Design the floor that an electric winch stands on, inside a steel box at the front of a tracked robot. All the rope's pull passes through it into the box's two cheeks.

Take the middle of the winch's bolt pattern, on the surface it stands on, as datum. The winch has four M8 threads at ±62 mm across and ±38 mm fore and aft, reached from below. Its feet reach 47 mm fore and aft, and 71 mm to each side. The cheeks' inner faces are at ±73 mm. A cover closes the front at 62 mm. The cheeks end 28 mm below the datum; their rear edges slope from 48 mm behind it there to 61 mm behind it at its own height.

The rope pulls ahead with 13 kN, 34.5 mm above the surface. The place is wet and muddy. Sixty a year.

Because the winch's screws sit only 11 mm from the cheeks, the floor hardly bends; it mostly hands shear to its two side edges. A flat plate is enough. I use 12 mm S355, laser-cut to 146 × 114 mm, and weld it between the cheeks. Square side edges would leave no room for a fillet above and barely any below: the winch's feet stand 2 mm from the cheeks, and the 13 mm screw heads 4.5 mm. So both side edges are bevelled 4 mm, top and bottom, which leaves a 4 mm land between. The grooves are filled no higher than the plate's faces, as the feet reach 2 mm over the upper ones; the screw heads stop 0.5 mm short of the lower ones.

The pull gives 13 kN × 34.5 mm = 449 N·m, which lifts the rear feet. Turning about the front edge of the feet, each rear screw takes 2.6 kN, besides 3.3 kN of shear. Along each welded edge the pull is 6.5 kN over 114 mm, or 57 N/mm. It also turns the plate, 40.5 mm above its mid-thickness: 263 N·m for each edge, over 114² / 6 = 2166 mm², adds 122 N/mm up or down at the ends. Together that is 134 N/mm. If only 2 mm of each groove is sound, 4 mm in all, the weld bears 34 N/mm², which is little for S355.

The four holes are plain 9 mm clearance, so the screws go up from below into the winch. That leaves 6.5 mm of plate between hole and cheek at the land, and 2.5 mm between hole and bevel at the faces. The front edge lies flush with the back of the cover, and the rear edge stops 52 mm behind the datum, just inside the cheeks' sloping ends.

CAD program (build123d, mm):

```python
"""Winch floor. The middle of the winch's bolt pattern, on the floor's upper face, is at (0, -78, 300); ahead is -y, and up is +z."""

from build123d import *

SIDES = (1, -1)
UP = (0, 0, 1)
DOWN = (0, 0, -1)
ASTERN = (0, 1, 0)
LEFT = (1, 0, 0)
CLEAR = {3: 3.4, 4: 4.5, 5: 5.5, 6: 6.6, 8: 9, 10: 11, 12: 13.5, 16: 18}  # clearance holes: ISO 273 medium, except M16, which is 17.5 there
BELLY_T = 12
WINCH_Y = -78
WINCH_FOOT = 300
WINCH_BOLTS = (124, 76)
BOX_X = 88
BOX_Y = -140
CHEEK_T = 15
BEVEL = 4  # on the side edges, top and bottom, for flush welds to the cheeks


def at(point, way=UP, x_dir=None):
    """A place whose z points along way."""
    return Location(Plane(origin=point, z_dir=way, x_dir=x_dir or (ASTERN if abs(Vector(way).normalized().X) > 0.9 else Vector(LEFT) - Vector(way).normalized() * Vector(way).normalized().X)))


def block(x, y, z, r=0, about=Axis.Z, mode=Mode.ADD):
    """A box between the limits (from, to) on each axis; its edges along about are rounded by r."""
    (x0, x1), (y0, y1), (z0, z1) = sorted(x), sorted(y), sorted(z)
    solid = Solid.make_box(x1 - x0, y1 - y0, z1 - z0, Plane(origin=(x0, y0, z0)))
    add(solid.fillet(r, solid.edges().filter_by(about)) if r else solid, mode=mode)


def holes(places, d, depth, above=1.0):
    """Drills down the z axis of each place."""
    add([Solid.make_cylinder(d / 2, depth + above, Plane(origin=(0, 0, -depth))).moved(p) for p in places], mode=Mode.SUBTRACT)


WINCH_SCREWS = [at((x * WINCH_BOLTS[0] / 2, WINCH_Y + y * WINCH_BOLTS[1] / 2, WINCH_FOOT - BELLY_T), DOWN) for x in SIDES for y in SIDES]
CHEEK_X = BOX_X - CHEEK_T

with BuildPart() as part:
    block((-CHEEK_X, CHEEK_X), (BOX_Y, -26), (WINCH_FOOT - BELLY_T, WINCH_FOOT))
    chamfer(part.edges().filter_by(Axis.Y), BEVEL)
    holes(WINCH_SCREWS, CLEAR[8], BELLY_T)

result = part.part
```
